The left half of a cabinet's back closes the niches and keeps the body square. Datum: x leftwards from the middle of the divider, z up from the underside of the cabinet's floor board.

- Rear edges to cover, all 16 mm wide and in one plane: divider x = -8 to 8; side x = 410 to 426; floor board z = 0 to 16; top z = 1,047 to 1,063; shelves with middles at z = 312, 524 and 736.
- At x = 0, 4 mm screws with 18 mm discs clamp this panel and its right-hand neighbour to the divider. The screws must pass between the two.
- Pushing the empty cabinet sideways at its top puts about 75 N of shear into the panel.
- It must not show beyond the body's outline.
- The buyer fits it with a hammer and a screwdriver.
- 3,000 are needed each year.

A thin sheet is very stiff in its own plane, so 3 mm decor-faced MDF is enough to square the body. The shear of 75 N becomes about 190 N along the tall edge, which a row of six nails shares at some 30 N each. Nails go through 3 mm without pilots, so the sheet has no holes at all: sawing it to 422.5 x 1,061 mm finishes it.

The outer edges stay 1 mm inside the body's outline. This hides them and takes up small errors in the buyer's squaring.

At the divider the panel ends 2.5 mm from the middle. With its neighbour it leaves a 5 mm seam, through which the 4 mm screws pass. The sheet still rests on 5.5 mm of the divider, and each disc covers 6.5 mm of it.

The part in CadQuery (millimetres):

```python
"""Left back.

Here x runs rightwards from the middle of the divider, so the panel lies at negative x.
z = 0 is the panel's lower edge, 1 mm above the underside of the floor board.
"""

import cadquery as cq

LEFT = -1
BOARD, THICK, THIN = 16, 18, 3
WIDTH = 1000
STILE_W, LEFT_BAY = 34, 384
PLINTH_H = 108
BAY_H = 500
CORNICE_H = 15
GLIDE_H = 5
OUTER = WIDTH / 2 - THICK
OPENING = OUTER - STILE_W
DIVIDER_X = LEFT_BAY + BOARD / 2 - OPENING
FLOOR_Z = GLIDE_H + PLINTH_H
BOTTOM_Z = FLOOR_Z - BOARD / 2
MIDDLE_Z = FLOOR_Z + BAY_H + BOARD / 2
HEAD_Z = MIDDLE_Z + BOARD / 2 + BAY_H
TOP_Z = HEAD_Z + CORNICE_H
BACK_INSET = 1
SEAM = 5
BACK_H = TOP_Z + BOARD - BOTTOM_Z + BOARD / 2 - 2 * BACK_INSET

hand = LEFT

width = OUTER - BACK_INSET - hand * DIVIDER_X - SEAM / 2

result = (
    cq.Workplane("XY")
    .center(hand * (SEAM + width) / 2, 0)
    .box(width, THIN, BACK_H, centered=(True, False, False))
)
```
